The electronics of a prosthetic hand ride on a forearm strap. This part is the tray that holds them and ties the strap to the wrist sheath. Distances run back from the middle of its wrist end.

- Board: 50 × 31 × 1.6 mm, centred 45 back, with 2.4 mm holes 29.5 and 66.5 back, 12.7 to each side. Solder stands 1.5 mm below it.
- A lid closes from above, with M2 threads over those holes.
- Strap: 38 × 1.5 mm webbing, crossing underneath, centred 66 back.
- Sheath: silicone cuff 36 × 13 mm, its end 1.3 thick with a 26 × 7 opening. Inside lies a steel plate, 2 thick, with M2 threads 9.6 to each side.
- Harness: 4.2 mm bundle through the sheath; pulls must not reach the board.
- Battery leads: a grommet on each side, 85 back, for a 4 mm hole in a 1 mm wall.
- Sweat, knocks, IP40.
- 300 a year.

At 300 a year, with loops, cross holes and bores from several sides, a mould would cost more than it saves. The tray is printed in PA12 powder and painted.

It is 92 mm long, 35 wide, with 1.4 mm walls. The wrist end is a full-height collar with a 3.5 mm wall, because the sheath hangs on it. A spigot, 26 × 7 mm and 1 mm high, enters the cuff. The steel plate lands on it and squeezes the 1.3 mm silicone to 1 mm, no further. The screw heads bear on the collar's wall from inside the tray.

Four posts carry the board 1.7 mm above the floor. Screws from below pass through post and board into the lid, so one set holds everything. An M2 cap head is 2 mm high: in counterbores 1.8 mm deep the heads would stand 0.2 mm proud, and the rear two would chafe the strap. The counterbores are therefore 2.1 mm deep, which sinks the heads by 0.1 mm and leaves 1 mm of post above each.

Under the floor a closed bridge, 16 mm wide, takes the strap through a 39 × 1.6 mm opening. Behind the 13 × 5 mm harness duct a small bridge takes a cable tie. The grommet slots are open at the top, so leads lift out with their plugs on.

The model, in build123d:

```python
"""Controller housing."""

import math
from build123d import *

M2_CLEAR = 2.4
PRINT_PLAY = 0.3
SPIGOT = (1, 26, 7, 2.5)
CLAMP, CLAMP_SCREW_Y = (2, 32, 10, 3.2), 9.6
DUCT = (13, 5, 2)  # wide, high, corner
CASE_TIE = (-7.5, 0, -2.1)
TIE_SLOT = (3, 1.3)
CASE_L, CASE_W, CASE_BOTTOM, CASE_TOP, CASE_SPLIT = 92, 35, -6, 7.5, 1
CASE_WALL, CASE_CORNER, CASE_EDGE, CASE_COLLAR, SEAM = 1.4, 7, 3.5, 4.5, 0.2
BEAD_X, BEAD_W, BEAD_DEPTH = -2.2, 0.8, 0.5
BOARD_X = -45
BOARD_Z = -2.9
BOARD_HOLES = [(x, y) for x in (-21.5, 15.5) for y in (-12.7, 12.7)]
BOARD_HOLE_D, POST_D, CASE_SCREW_L, CASE_SCREW_SEAT, CASE_SCREW_BORE = 2.4, 5.2, 6, -3.9, 4.3  # the seat sinks the 2 mm heads clear of the strap
PORT_X = -85
PORT_Z = -0.7
PORT_HOLE_D = 4
PORT_WALL = 1
PORT_FLANGE = (6.5, 1.2)
PORT_BOSS = (9, 2.7)
STRAP_X, STRAP_W, STRAP_T, BRIDGE_T = -66, 38, 1.5, 1.4
BOTTOM = (Align.CENTER, Align.CENTER, Align.MIN)
TOP = (Align.CENTER, Align.CENTER, Align.MAX)
CUT = Mode.SUBTRACT


def blended(corners):
    """For each corner (u, v[, radius]): where its arc starts, its middle, its end, and its radius, positive in a left turn."""
    points, arcs = [Vector(c[0], c[1]) for c in corners], []
    for k, corner in enumerate(corners):
        here = points[k]
        if len(corner) == 2:
            arcs.append((here, here, here, 0))
            continue
        back, on = (points[k - 1] - here).normalized(), (points[(k + 1) % len(points)] - here).normalized()
        half, radius = math.acos(back.dot(on)) / 2, corner[2]
        middle = here + (back + on).normalized() * (radius / math.sin(half) - radius)
        arcs.append((here + back * (radius / math.tan(half)), middle, here + on * (radius / math.tan(half)), math.copysign(radius, on.cross(back).Z)))
    return arcs


def outline(corners, plane=Plane.XY):
    """A sketch through corners with their radii."""
    arcs = blended(corners)
    with BuildSketch() as sketch:
        with BuildLine():
            for before, (start, middle, end, radius) in zip(arcs[-1:] + arcs, arcs):
                if (start - before[2]).length > 1e-6:
                    Line(before[2], start)
                if radius:
                    ThreePointArc(start, middle, end)
        make_face()
    return plane * sketch.face()


def oblong(u0, u1, v0, v1, radius=0):
    return [(u, v, radius) if radius else (u, v) for u, v in ((u0, v0), (u1, v0), (u1, v1), (u0, v1))]


def centred(wide, high, radius=0, v=0):
    return oblong(-wide / 2, wide / 2, v - high / 2, v + high / 2, radius)


def across(x):
    return Plane.YZ.offset(x)


def level(z):
    return Plane.XY.offset(z)


CLAMP_HOLES = [(0, s * CLAMP_SCREW_Y) for s in (1, -1)]
CLAMP_SEAT = SPIGOT[0] + CLAMP[0] - CASE_SCREW_L
CUFF = Rot(Y=90)  # an end of the sheath: Z into it, Y across the arm


def cuff_face(wide, high, corner, z=0, grown=0):
    return outline(centred(high + 2 * grown, wide + 2 * grown, corner + grown), level(z))


def spigot():
    with BuildPart() as part:
        extrude(cuff_face(*SPIGOT[1:]), SPIGOT[0])
    return part.part


def clamp_bores(deep):
    with BuildPart() as bores:
        with Locations(*((x, y, CLAMP_SEAT) for x, y in CLAMP_HOLES)):
            Cylinder(M2_CLEAR / 2, CASE_SCREW_L, align=BOTTOM)
            Cylinder(CASE_SCREW_BORE / 2, deep, align=TOP)
    return bores.part


def strap_bridge(x, z, wide):
    """A loop under a floor at z, which the strap is threaded through."""
    half, deep = STRAP_W / 2 + 0.5, STRAP_T + 0.1
    with BuildPart() as bridge:
        extrude(outline([(x - half - 4, z), (x - half - 2, z - deep - BRIDGE_T, 1.5), (x + half + 2, z - deep - BRIDGE_T, 1.5), (x + half + 4, z)], Plane.XZ), wide / 2, both=True)
        extrude(outline(oblong(x - half, x + half, z - deep, z), Plane.XZ), wide, both=True, mode=CUT)
    return bridge.part


def case_body(inset, front=0):
    back, half, corner = inset - CASE_L, CASE_W / 2 - inset, CASE_CORNER - inset
    with BuildPart() as body:
        extrude(outline([(back, -half, corner), (front, -half), (front, half), (back, half, corner)], level(CASE_BOTTOM + inset)), CASE_TOP - CASE_BOTTOM - 2 * inset)
        for layer, radius in ((-1, CASE_EDGE), (0, CASE_WALL + 0.6)):
            fillet([e for e in body.edges().group_by(Axis.Z)[layer] if e.center().X < front - 1], radius - inset)
    return body.part


POSTS = [(BOARD_X + x, y) for x, y in BOARD_HOLES]
PORTS = [Pos(PORT_X, s * CASE_W / 2, PORT_Z) * Rot(X=-90 * s) for s in (1, -1)]


def case_walls(front, inside_front):
    """With a flat of the grommet's thickness at each port."""
    with BuildPart() as walls:
        add(case_body(0, front))
        with Locations(*PORTS):
            Cylinder(PORT_BOSS[0] / 2, PORT_BOSS[1], align=TOP)
        add(case_body(CASE_WALL, inside_front), mode=CUT)
        with Locations(*(port * Pos(0, 0, -PORT_WALL) for port in PORTS)):
            Cylinder(PORT_FLANGE[0] / 2 + PRINT_PLAY, PORT_BOSS[1], align=TOP, mode=CUT)
    return walls.part


with BuildPart() as bead:
    extrude(outline(centred(50, 30), across(BEAD_X)), BEAD_W / 2, both=True)
    add(case_body(BEAD_DEPTH), mode=CUT)
with BuildPart() as housing:
    add(case_walls(0, 1 - CASE_COLLAR))
    extrude(outline(oblong(-CASE_L - 1, -CASE_COLLAR, CASE_SPLIT, 20), Plane.XZ), CASE_W, both=True, mode=CUT)
    add(bead.part, mode=CUT)
    add(CUFF * spigot())
    extrude(outline(centred(*DUCT), Plane.YZ), CASE_COLLAR, both=True, mode=CUT)
    add(CUFF * clamp_bores(1), mode=CUT)
    # A bridge for the harness's tie
    floor = CASE_BOTTOM + CASE_WALL
    with Locations((*CASE_TIE[:2], floor)):
        Box(TIE_SLOT[0] + 3, 4, CASE_TIE[2] - floor, align=BOTTOM)
        Box(TIE_SLOT[0], 4, TIE_SLOT[1], align=BOTTOM, mode=CUT)
    # A tongue that locates the lid
    inside = CASE_WALL - CASE_L
    tongue = [(inside - 0.5, CASE_SPLIT - 3), (inside + 1.2, CASE_SPLIT - 1.5), (inside + 1.2, CASE_SPLIT + 2), (inside + 0.4, CASE_SPLIT + 2), (inside + SEAM, CASE_SPLIT), (inside - 0.5, CASE_SPLIT)]
    extrude(outline(tongue, Plane.XZ), 9, both=True)
    add(strap_bridge(STRAP_X, CASE_BOTTOM, 16))
    with Locations(*((x, y, BOARD_Z) for x, y in POSTS)):
        Cone(POST_D / 2 + 1.2, POST_D / 2, BOARD_Z - CASE_BOTTOM - 1, align=TOP)
        Hole(BOARD_HOLE_D / 2, 5)
    with Locations(*((x, y, CASE_SCREW_SEAT) for x, y in POSTS)):
        Cylinder(CASE_SCREW_BORE / 2, 5, align=TOP, mode=CUT)
    extrude(outline(oblong(PORT_X - PORT_HOLE_D / 2, PORT_X + PORT_HOLE_D / 2, PORT_Z - PORT_HOLE_D / 2, 10, PORT_HOLE_D / 2), Plane.XZ), CASE_W, both=True, mode=CUT)

result = housing.part
```
